An 8.4 V control board sits over the floor of a servo's aluminium bottom cover, and something must keep its solder points from shorting to the metal if the cover is dented or a loose strand gets in. The floor is a pocket of 38.2 x 16.6 mm with 1.6 mm corner radii; measured from its centre, round ledges of 2.8 mm radius at (±18.1, ±7.6) cut into its corners. The lowest screw heads under the board end 1.5 mm above the floor, the solder pins 2.1 mm above it, and the inside can reach the temperature of a hot motor case; 5,000 are needed a year.

Only a thin barrier is needed, since 8.4 V asks little of the film and the gap to the screw heads is 1.5 mm. Self-adhesive PET film 0.2 mm thick leaves 1.3 mm under those heads and stays put without fasteners.

The outline follows the pocket with 0.3 mm of play all round, so it measures 37.6 x 16.0 mm. That play lets a hand-placed sheet lie flat without riding up the pocket's corner radii or the ledges. Four round bites clear the ledges.

The sheet is flat, has no holes and is symmetrical both ways, so a simple steel-rule die cuts it and it can be turned end for end.

The part in OpenSCAD (millimetres):

```openscad
// Insulator.

$fn = 96;

SCREW_X = 18.1;
SCREW_Y = 7.6;
CORNERS = [for (s = [[1, 1], [-1, 1], [-1, -1], [1, -1]]) [s[0] * SCREW_X, s[1] * SCREW_Y]];
POCKET_R = 1.6;  // upright corners of milled pockets
ROOM_W = 16.6;
TRAY_L = 38.2;
LEDGE_R = 2.8;
INSULATOR_T = 0.2;
INSULATOR_PLAY = 0.3;

// The bottom cover's floor pocket, drawn in by inset; column_r is the radius of the four corner ledges that it goes round.
module tray_outline(column_r, inset = 0) {
    corner_r = POCKET_R - inset;
    offset(r = corner_r) offset(delta = -corner_r)
        difference() {
            square([TRAY_L - 2 * inset, ROOM_W - 2 * inset], center = true);
            for (p = CORNERS)
                translate(p) circle(r = column_r + inset);
        }
}

linear_extrude(height = INSULATOR_T)
    tray_outline(LEDGE_R, INSULATOR_PLAY);
```
